- Task: take the torque of a standard motor shaft and pass it to a small separate pinion.
- Datum: the motor's mounting face; plus is toward the pinion.
- Motor shaft: 14 mm diameter, reaching 30, with a 5 x 5 x 20 key centred at 15. It slides in and out for service.
- Seal 25 x 40 x 7 from 3 to 10.
- Ball bearings: 25 x 47 x 12 from 11.5 to 23.5, and 17 x 40 x 12 from 37.5 to 49.5.
- Pinion: its teeth start at 52.5, and its plain 8.02 mm shank reaches back to 35.5.
- Load: 2.5 Nm at 1,400 rpm, either way; 610 N across the axis at 60.5 and 200 N along it.
- Oil on the pinion's side. The shaft must stay behind the motor's face. 4,000 a year.

A hollow shaft takes the motor at one end and the pinion at the other, with no coupling between. It is 51.5 mm long and stops 1 mm short of the motor's face.

The motor's bore is 14 mm with a 5 mm keyway, and its floor is 0.5 mm beyond the motor shaft. The slotting tool runs out in a groove 19.8 mm across. I put the 29 mm collar over that groove, so 4.6 mm of wall remains. The same collar stops the larger bearing, and a 22 mm step stops the smaller one.

The pinion's shank is 0.02 mm tight in an 8 mm bore over 17 mm. At a friction of 0.12 it should hold about 40 Nm, against 2.5, so it needs no key. But it presses on the bore with about 200 MPa, right under the smaller bearing, and would swell a 17.01 mm journal there by about 0.009 mm. At 17.02 the journal would take up the bearing's play, so I leave 0.2 mm of stock on it, and it is ground to 17.01 after the pinion is pressed in and before the bearing goes on. The pinion's teeth are only 11 mm across, so they clear the grinding wheel. The model below is the shaft before pressing, with this journal at 17.21.

20MnCr5, case-hardened, gives a hard keyway and seal track. Bores, journals and track are ground. The track is 24.96, below the 25.01 journal, with a cone at its end for the lip.

The part in FreeCAD (millimetres):

```python
"""Pinion shaft. Here z runs toward the motor, against the brief's plus; the motor's mounting face is at z = 95.5."""

import FreeCAD as App
import Part
from FreeCAD import Vector
from math import radians, tan

EDGE = 0.4
K5 = 0.01
TRACK = 0.04
GRIND = 0.2  # stock on the smaller journal, which is ground to 17.01 after the pinion is pressed in
BALL = {6004: (20, 42, 12), 6005: (25, 47, 12), 6010: (50, 80, 16), 6201: (12, 32, 10), 6202: (15, 35, 11), 6203: (17, 40, 12)}  # ISO 15
KEYS = {14: (5, 3, 2.3), 16: (5, 3, 2.3), 19: (6, 3.5, 2.8), 28: (8, 4, 3.3)}  # DIN 6885, by shaft: width, depth in shaft and in hub
PINION_Z1 = 43
SHANK_D = 8
PINION_BEARINGS = (46, 72)
PINION_END = 94.5
BELL_BACK = 85
SHAFT_D = 14


def revolved(points):
    """The solid of a section (r, z), turned about the z axis."""
    corners = [Vector(r, 0, z) for r, z in points]
    face = Part.Face(Part.makePolygon(corners + corners[:1]))
    return face.revolve(Vector(0, 0, 0), Vector(0, 0, 1), 360)


def steps(z, *rows, bore=False):
    """The profile (r, z) of diameters in a row, each (d, where it ends), with chamfers on the edges that stand out; a cone also has the d at its end."""
    along, out, points = EDGE if rows[-1][1] > z else -EDGE, -1 if bore else 1, []
    before = rows[0][0] - 2 * out
    for (d, end, *cone), after in zip(rows, [*(row[0] for row in rows[1:]), rows[-1][0] - 2]):
        last = cone[0] if cone else d
        points += [(d / 2 - out * EDGE, z), (d / 2, z + along)] if out * (d - before) > 4 * EDGE and not cone else [(d / 2, z)]
        points += [(d / 2, end - along), (d / 2 - EDGE, end)] if d - after > 4 * EDGE and not (bore or cone) else [(last / 2, end)]
        z, before = end, last
    return list(dict.fromkeys(points))


def within(profile):
    """All between a profile and its axis: a shaft, or the room of a bore."""
    return revolved([(0, profile[0][1]), *profile, (0, profile[-1][1])])


def ring(inner, outer, z, high):
    return revolved([(inner / 2, z), (outer / 2, z), (outer / 2, z + high), (inner / 2, z + high)])


def hub_keyway(d, z0, z1):
    wide, _, deep = KEYS[d]
    return Part.makeBox(d / 2 + deep, wide, z1 - z0, Vector(0, -wide / 2, z0))


def run_out(d, floor, end):
    return d - 1, d + 2 * KEYS[d][2] + 1.2, floor, end - floor


def drill_tip(d, floor):
    return floor - 0.5 - (d - 1) / 2 * tan(radians(20))


def keyed_socket(d, floor, end, mouth):
    """The blind keyed bore of a hollow input, with a groove for the slotting tool to run out in."""
    point = [((d - 1) / 2, floor), ((d - 1) / 2, floor - 0.5), (0, drill_tip(d, floor)), (0, mouth)]
    return [revolved(steps(mouth, (d, floor), bore=True) + point), ring(*run_out(d, floor, end)), hub_keyway(d, end - 1, mouth)]


PINION_SHOULDER = PINION_BEARINGS[0] + BALL[6203][2]
PINION_ROWS = [(17 + K5 + GRIND, PINION_SHOULDER), (22, 60), (29, PINION_BEARINGS[1]), (25 + K5, BELL_BACK), (25 - TRACK, PINION_END - 2.5), (25 - TRACK, PINION_END, 22.5)]
PINION_SOCKET = (SHAFT_D, 65, 68)

shaft = within(steps(PINION_Z1, *PINION_ROWS))
for tool in [within(steps(PINION_Z1, (SHANK_D, PINION_SOCKET[1]), bore=True)), *keyed_socket(*PINION_SOCKET, PINION_END)]:
    shaft = shaft.cut(tool)

result = shaft.removeSplitter()
Part.show(result)
```
